When the worm of a small rotary table pulls inwards, its handwheel must not rub on the steel sleeve that carries the shaft. This ring goes between them. It also keeps a loose graduated dial on the handwheel.

Distances run outwards from the sleeve's end face:
- Sleeve face: 12 mm bore, flat out to 19 mm diameter.
- Handwheel: a 12.03 mm spigot starting at 0.5, and a shoulder of 15 mm diameter at 4. The ring is pressed on and turns with it.
- Dial: a pocket of 20 mm diameter round the ring; its 15 mm bore starts at 4. A spring pushes it against the ring with 50 N, and it must slip when turned by hand.
- End float when set: 0.01 mm.
- Thrust: up to 444 N, at hand speed, with slideway oil.
- 1,500 a year.

Bronze against the steel sleeve is the point of the part, so it is turned from CuSn12 bar.

The bore is 12 mm, which gives 0.03 mm of interference on the spigot; a 0.3 mm chamfer at the rear leads it on. With the float of 0.01 mm the ring is 3.99 mm long. It stands 0.49 mm past the spigot's end, so steel cannot touch steel until that much has worn away.

The outside is 19 mm. That turns freely in the dial's 20 mm pocket, yet stands 2 mm proud of the dial's 15 mm bore all round, which holds the dial on and gives it a face to slip against.

After the front chamfer the running face is 12 to 18.4 mm across, 153 mm². Under 444 N that is 2.9 MPa, light for oiled bronze at hand speed.

CAD program (FreeCAD, mm):

```python
"""Thrust ring. Z runs outwards along its axis, with the sleeve's end face at z = 63 (SLEEVE_TO)."""

import FreeCAD as App
import Part
from FreeCAD import Vector

JOURNAL_D = 12
SLEEVE_TO = 63
END_FLOAT = 0.01
THRUST_RING_D = 19
DIAL_SEAT = 67
THRUST_RING = [(JOURNAL_D, SLEEVE_TO + END_FLOAT), (THRUST_RING_D, SLEEVE_TO + END_FLOAT, 0.3), (THRUST_RING_D, DIAL_SEAT), (JOURNAL_D, DIAL_SEAT, 0.3)]


def corners(rows):
    """The points of a turned outline, with its chamfers."""
    points = []
    for before, (d, z, *size), after in zip(rows[-1:] + rows, rows, rows[1:] + rows[:1]):
        here = Vector(d / 2, 0, z)
        if size:
            for o in (before, after):
                along = Vector(o[0] / 2, 0, o[1]) - here
                along.normalize()
                points.append(here + along * size[0])
        else:
            points.append(here)
    return points


def turned(rows):
    points = corners(rows)
    outline = Part.Face(Part.makePolygon(points + points[:1]))
    return outline.revolve(Vector(0, 0, 0), Vector(0, 0, 1), 360)


result = turned(THRUST_RING)
Part.show(result)
```
